- One of two main rails of a small electric utility vehicle, 230 mm apart between centres.
- Datum: the rail's rear end and underside. Rear axle at 105 mm, front axle at 1,935 mm; a bumper closes the front at 2,330 mm.
- Steel suspension towers, cross beams and posts join it along its length.
- A steering rack stands on top at 1,855 mm. Its foot has an M10 thread, reached from below, and its bolt must keep its tension.
- At the rear axle a shaft boot passes 69 mm above the underside.
- Load: 476 kg of batteries and people on both rails, about 800 mm ahead of the rear axle; bumps double it. The steel frame above also helps.
- Mud and stones. 40 rails a year.

A straight box section gives flat faces for all the welded neighbours. I take S355 tube, 40 mm wide and 50 mm high, with a 3 mm wall, sawn to 2,330 mm. It leaves 19 mm under the shaft's boot.

The load puts about 1,050 N·m on each rail. With a section modulus of 6,600 mm³ that is 160 MPa, and 320 MPa in a bump, against a yield of 355 MPa. With a 2 mm wall, a bump would take the rail beyond yield if it stood alone. The frame above gives the margin, which a loaded test should confirm.

The only holes are for the rack's bolt, drilled in a jig: 16.5 mm in the bottom wall and 10.5 mm in the top. A crush tube enters from below and stands on the inside of the top wall, so the bolt can be tightened without folding the box. The holes lie 80 mm from the front axle, where bending is small.

CAD program (CadQuery, mm):

```python
"""Backbone rail. Places are given in the vehicle, where the rail's rear end is at y = -40 and its underside at z = 250.
The solid itself lies along z about its middle: its rear end is at z = -1165, and its underside faces +y."""

import cadquery as cq

CLEAR = {3: 3.4, 4: 4.5, 5: 5.5, 6: 6.6, 8: 9, 10: 10.5, 12: 12.5}
REAR_AXLE_Y = 65
WHEELBASE = 1830
FRONT_AXLE_Y = REAR_AXLE_Y + WHEELBASE
RACK_AT = (0, FRONT_AXLE_Y - 80, 405)
RAIL_BOTTOM = 250
RAIL_TOP = 300
TAIL_Y = -40
NOSE_Y = 2290
CRUSH_TUBES = {"Long crush tube": (10, 16, 47), "Beam crush tube": (8, 14, 38), "Deck crush tube": (8, 14, 27), "Brace crush tube": (8, 14, 13)}
BACKBONE = (40, 50, 3)

w, h, wall = BACKBONE
rail_length = NOSE_Y - TAIL_Y
bore = (
    cq.Workplane("XY")
    .box(w - 2 * wall, h - 2 * wall, rail_length)
    .edges("|Z")
    .fillet(wall / 2)
)
rail = cq.Workplane("XY").box(w, h, rail_length).edges("|Z").fillet(1.5 * wall).cut(bore)

# The holes for bolts through a box section: the crush tube passes the near wall and stands on the far one.
m, d, length = CRUSH_TUBES["Long crush tube"]
underside = (RAIL_TOP - RAIL_BOTTOM) / 2
rack_z = RACK_AT[1] - (TAIL_Y + NOSE_Y) / 2
result = (
    rail.copyWorkplane(cq.Workplane("ZX", origin=(0, underside, 0)))
    .pushPoints([(rack_z, 0)])
    .cboreHole(CLEAR[m], d + 0.5, length / 2)
)
```
